A drone's folding arm is a trough holding motor and gear; this part closes it and carries the upper end of the rotor shaft. Origin under the rotor axis, x outward, z up, in mm.

- Trough: rim at z 9.6, walls 0.9, shank 10.5 wide, pod 19.6 wide. Its walls have 3.8 scallops round the screws at x −11.2. Round the pivot it has no wall from 149° to 315°, and an 8.45 tube reaches up to the rim, with a friction ring in its mouth that the lid keeps in. Four vents pierce its floor under the motor. Thread-forming screws 1.4 × 4 come up through 1.0 of plastic at (−62.8, 0), (−33.5, 0), (−11.2, ±6.1), (13.8, 0), from seats at z 5.0, 2.6, 1.2, 5.0.
- Upper bush: 3.0 × 2.5, flange 4 × 0.5, thrust face z 9.6. It must line up closely with a lower bush in the trough, for a module 0.3 gear.
- Rotor hub: turns above z 13.7.
- Motor: 7.0 diameter along x, axis z 5, x −25 to −9; needs cooling from the rotor's downwash.
- Pivot: 5.0 post at (−75.5, −4.5). A sprung finger stands 6.65 from it, at 165° from +x with the arm open and 283° folded, over z 8.6 to 10.5. The arm should click at both ends. The hull stops it on its +y flank when open and on its −y flank when folded.
- 200,000 a year.

Lining up the two bushes is the hard part. A plain lid located by screws would wander by their clearance, so a spigot 1.2 mm deep enters the pod's walls with 0.02 mm of play. Its tip is relieved by 0.25 mm so that it finds its way in.

The bush stands 2.5 mm above the rim, more than the 0.9 mm plate can hold. A shallow dome rises to 13.3 mm round it and clears the hub by 0.4 mm.

Beside the pivot are two bumps. Each overlaps the finger by 0.8 mm, and their 45° holding flanks let the arm click out again under a firm push.

Five bosses reach down to the screws. Two saddles close over the motor, and four slots over and just behind its rear end admit the downwash. Small tongues stand 0.1 mm inside the trough's walls and back them up. I mould it in ABS; everything draws along z, so a two-plate mould is enough.

CAD program (CadQuery, mm):

```python
"""Arm lid A."""

import math
import cadquery as cq

WALL = 0.9
STOUT = 1.2
DRAFT = math.tan(math.radians(0.6))
PILOT_D = 1.1
BOSS_D = 3.1
SEAT = 1.0
FOLD = 118.0
REACH, OFFSET = 75.5, 4.5  # pivot to rotor, along and across the arm
ARM_HALF, ARM_SEAM, ARM_TOP = 5.25, 9.6, 10.5
KNUCKLE, KNUCKLE_R = (-REACH, -OFFSET), 6.3
ARM_CREASE = -20.0  # where the flanks begin to flare toward the pod
ARM_FLANK = [(ARM_CREASE, ARM_HALF, 0), (-13.2, 5.65, 3), (-4.5, 9.8, 9), (6, 9.8, 9)]
ARM_PLAN = [(-REACH - 0.5, ARM_HALF, 1), (-REACH - KNUCKLE_R, -1, KNUCKLE_R), (-REACH - KNUCKLE_R, -OFFSET - KNUCKLE_R, KNUCKLE_R),
            (-71.5, -OFFSET - KNUCKLE_R, KNUCKLE_R), (-66, -ARM_HALF, 2), *[(x, -y, r) for x, y, r in ARM_FLANK], (13, 0, 5), *ARM_FLANK[::-1]]
ROOT_SCREW, MID_SCREW, SIDE_SCREWS, EAR_SCREW = (-62.8, 0), (-33.5, 0), [(-11.2, -6.1), (-11.2, 6.1)], (13.8, 0)
LID_SEAT_Z, SIDE_SEAT_Z, SIDE_BOSS_D = 5.0, 1.2, 3.4
LID_SCREWS = {ROOT_SCREW: LID_SEAT_Z, MID_SCREW: 2.6, **dict.fromkeys(SIDE_SCREWS, SIDE_SEAT_Z), EAR_SCREW: LID_SEAT_Z}  # place: height of the seat
LID_LIPS, LIP_H, LIP_PLAY = [(-8.6, -5.6), (7.2, 14)], 1.2, 0.02  # spans of the spigot that lines up the two bushes
EAR_PLAN = [(10.3, -3, 0), (16.5, -3, 1), (16.5, 3, 1), (10.3, 3, 0), (11.5, 0, 0)]
ARM_VENT = (4.4, 1.5)
LID_VENTS = [(x, y) for x in (-28.3, -22.2) for y in (-2, 2)]  # the downwash enters here and leaves by the arm's vents
DOME_R, DOME_TOP_R, DOME_Z = 9.2, 8.0, 13.3  # over the gear
POST_D = 5.0
POST_PLAY = 0.25
TUBE_D = 8.45
DETENT_ANGLE = 15.0
DETENT_R = 6.65
BUMP_ANGLE, BUMP_RAMPS, BUMP_LIFT, BUMP_Z = 14.7, (45.0, 40.0), 0.8, ARM_SEAM - 1  # a bump holds each end position; its flanks are too flat to lock on the dry finger
MOTOR_D = 7.0
MOTOR_Z = 5.0
SADDLES = (-18.65, -11.9)
BUSH_PRESS = 0.04
BUSH_D = 3.0
BUSH_FLANGE = (4.0, 0.5)
BUSH_Z, BUSH_BOSS_D = (4.4, 9.6), 4.8  # thrust faces


def box_plan(x0, x1, y0, y1):
    return [(x0, y0), (x1, y0), (x1, y1), (x0, y1)]


def outline(corners, z=0.0, grow=0.0):
    """A closed wire through corners (x, y, radius) at height z, offset outward by grow."""
    if sum(a[0] * b[1] - b[0] * a[1] for a, b in zip(corners, corners[1:] + corners[:1])) < 0:
        corners = corners[::-1]
    points, runs = [cq.Vector(c[0], c[1], 0) for c in corners], []
    for k, p in enumerate(points):
        a, b = (p - points[k - 1]).normalized(), (points[(k + 1) % len(points)] - p).normalized()
        turn = math.atan2(a.cross(b).z, a.dot(b))
        p = p + cq.Vector(a.y + b.y, -a.x - b.x, 0) * (grow / (1 + a.dot(b)))
        r = corners[k][2] if len(corners[k]) > 2 else 0
        r = r and max(r + (grow if turn > 0 else -grow), 0.2)
        t = r * math.tan(abs(turn) / 2)
        runs.append([p - a * t, p + (b - a).normalized() * (r / math.cos(turn / 2) - r), p + b * t] if r else [p])
    path = cq.Workplane("XY", origin=(0, 0, z)).moveTo(runs[0][0].x, runs[0][0].y)
    for run, following in zip(runs, runs[1:] + runs[:1]):
        if len(run) == 3:
            path = path.threePointArc((run[1].x, run[1].y), (run[2].x, run[2].y))
        path = path.lineTo(following[0].x, following[0].y)
    return path.wire()


def lofted(corners, sections):
    """A ruled loft of one plan through sections (z, grow)."""
    return cq.Workplane(obj=cq.Solid.makeLoft([outline(corners, z, grow).val() for z, grow in sections], True))


def straight(corners, z0, z1, grow=0.0):
    return outline(corners, z0, grow).extrude(z1 - z0)


def round_post(at, d, z0, z1, slope=DRAFT):
    """A boss or hole of diameter d at z0, narrowing by the draft toward z1."""
    height = abs(z1 - z0)
    way = 1 if z1 > z0 else -1
    return cq.Workplane(obj=cq.Solid.makeCone(d / 2, d / 2 - slope * height, height, cq.Vector(*at, z0), cq.Vector(0, 0, way)))


def bore(at, d, z0, z1):
    return cq.Workplane("XY", origin=(*at, z0)).circle(d / 2).extrude(z1 - z0)


def pilot(at, mouth, end):
    """A drafted hole for the screw to form its thread in."""
    return round_post(at, PILOT_D + DRAFT * abs(end - mouth), mouth, end)


def lead_in(at, d, z, way, size=0.3):
    """A chamfer at the mouth z of a bore that runs on along way."""
    return round_post(at, d + 2 * size + 0.2, z - 0.1 * way, z + (size + 0.05) * way, 1)


def turned(profile):
    """A profile (radius, z) revolved about the vertical axis."""
    return cq.Workplane("XZ").polyline(profile).close().revolve(360, (0, 0, 0), (0, 1, 0))


def saddle(x, z0, z1, half):
    """A rib across the arm that holds the motor's can."""
    draft = DRAFT * abs(z1 - z0)
    rib = (
        cq.Workplane("XY", origin=(x, 0, z0))
        .rect(1.3, 2 * half)
        .workplane(offset=z1 - z0)
        .rect(1.3 - 2 * draft, 2 * (half - draft))
        .loft(ruled=True)
    )
    can = cq.Workplane("YZ", origin=(x - 1, 0, MOTOR_Z)).circle((MOTOR_D - 0.04) / 2).extrude(2)
    return rib.cut(can)


def bump(fold):
    """The detent's bump that lies beside the frame's finger when the arm is folded so far; its steeper flank faces the finger."""
    crest, way = 0.3, -1 if fold else 1
    centre, base, angle = DETENT_R + BUMP_LIFT - crest, KNUCKLE_R - 0.4, 180 - DETENT_ANGLE + fold + way * BUMP_ANGLE
    (hold, back), turn = [math.radians(ramp) for ramp in BUMP_RAMPS], math.radians(sum(BUMP_RAMPS) / 2)
    lean = way * (back - hold) / 2
    x, y = centre + crest / math.cos(turn) * math.cos(lean), crest / math.cos(turn) * math.sin(lean)
    corners = [(base, y - way * (x - base) / math.tan(hold), 0), (x, y, crest), (base, y + way * (x - base) / math.tan(back), 0), (base - 1, 0, 0)]
    return straight(corners, BUMP_Z, ARM_TOP).rotate((0, 0, 0), (0, 0, 1), angle).translate((*KNUCKLE, 0))


def make_arm_lid_a():
    lid = lofted(ARM_PLAN, [(ARM_SEAM, 0), (ARM_TOP - 0.4, 0), (ARM_TOP, -0.4)])
    lid = lid.union(straight(EAR_PLAN, ARM_SEAM, ARM_TOP))
    lid = lid.union(
        cq.Workplane("XY", origin=(0, 0, ARM_SEAM))
        .pushPoints(SIDE_SCREWS)
        .circle((SIDE_BOSS_D + 0.1) / 2)
        .extrude(ARM_TOP - ARM_SEAM)
    )
    dome = turned([(0, ARM_TOP - 0.2), (DOME_R, ARM_TOP - 0.2), (DOME_TOP_R, DOME_Z), (0, DOME_Z)])
    lid = lid.union(dome.faces(">Z").edges().fillet(1))
    lid = lid.cut(turned([(BUSH_BOSS_D / 2, ARM_SEAM - 1), (DOME_R - 0.3, ARM_SEAM - 1), (DOME_TOP_R - 0.6, DOME_Z - WALL), (BUSH_BOSS_D / 2 + 0.05, DOME_Z - WALL)]))
    lid = lid.cut(bore((0, 0), BUSH_BOSS_D + 1, ARM_SEAM - 1, BUSH_Z[1] + BUSH_FLANGE[1]))
    lid = lid.cut(bore((0, 0), BUSH_D - BUSH_PRESS, ARM_SEAM, DOME_Z + 1))
    lid = lid.cut(lead_in((0, 0), BUSH_D - BUSH_PRESS, BUSH_Z[1] + BUSH_FLANGE[1], 1, size=0.15))
    for at, seat in LID_SCREWS.items():
        lid = lid.union(round_post(at, SIDE_BOSS_D if at in SIDE_SCREWS else BOSS_D, ARM_SEAM + 0.1, seat + SEAT))
        lid = lid.cut(pilot(at, seat + SEAT - 0.1, ARM_SEAM))
    lid = lid.cut(bore(KNUCKLE, POST_D + POST_PLAY, ARM_SEAM - 1, ARM_TOP + 1))
    lid = lid.cut(lead_in(KNUCKLE, POST_D + POST_PLAY, ARM_TOP, -1))
    lid = lid.union(bump(0)).union(bump(FOLD))
    lid = lid.cut(
        cq.Workplane("XY", origin=(0, 0, ARM_SEAM - 1))
        .pushPoints(LID_VENTS)
        .rect(*ARM_VENT)
        .extrude(ARM_TOP - ARM_SEAM + 2)
        .edges("|Z")
        .fillet(ARM_VENT[1] * 0.4)
    )
    # the spigot in the pod, with its lead-in
    for x0, x1 in LID_LIPS:
        lip = lofted(ARM_PLAN, [(ARM_SEAM + z, -WALL - LIP_PLAY - ease) for z, ease in ((0.1, 0), (0.4 - LIP_H, 0.01), (-LIP_H, 0.25))])
        lip = lip.intersect(straight(box_plan(x0, x1, -15, 15), ARM_SEAM - 2, ARM_TOP))
        lip = lip.cut(straight(ARM_PLAN[5:], ARM_SEAM - 2, ARM_TOP, -2 * WALL - 0.1))
        lid = lid.union(lip)
    # the motor's saddles, and keys and tongues that make lid and arm bend as one
    for x in SADDLES:
        lid = lid.union(saddle(x, ARM_SEAM + 0.1, MOTOR_Z + 2.4, 3.9))
    for x0, x1, way in ((-46, -42, -1), (-46, -42, 1), (-69, -65, 1)):  # the last backs the flank at the open stop
        lid = lid.union(straight(box_plan(x0, x1, way * (ARM_HALF - WALL - 0.1), way * (ARM_HALF - WALL - STOUT - 0.1)), ARM_SEAM - 1, ARM_SEAM + 0.1))
    for way in (-1, 1):  # these leave the spigot to place the lid lengthwise
        lid = lid.union(straight(box_plan(way * (TUBE_D / 2 + 0.15) - REACH, way * (TUBE_D / 2 + STOUT) - REACH, -OFFSET - 2, -OFFSET + 2), ARM_SEAM - 1, ARM_SEAM + 0.1))
    return lid


result = make_arm_lid_a()
```
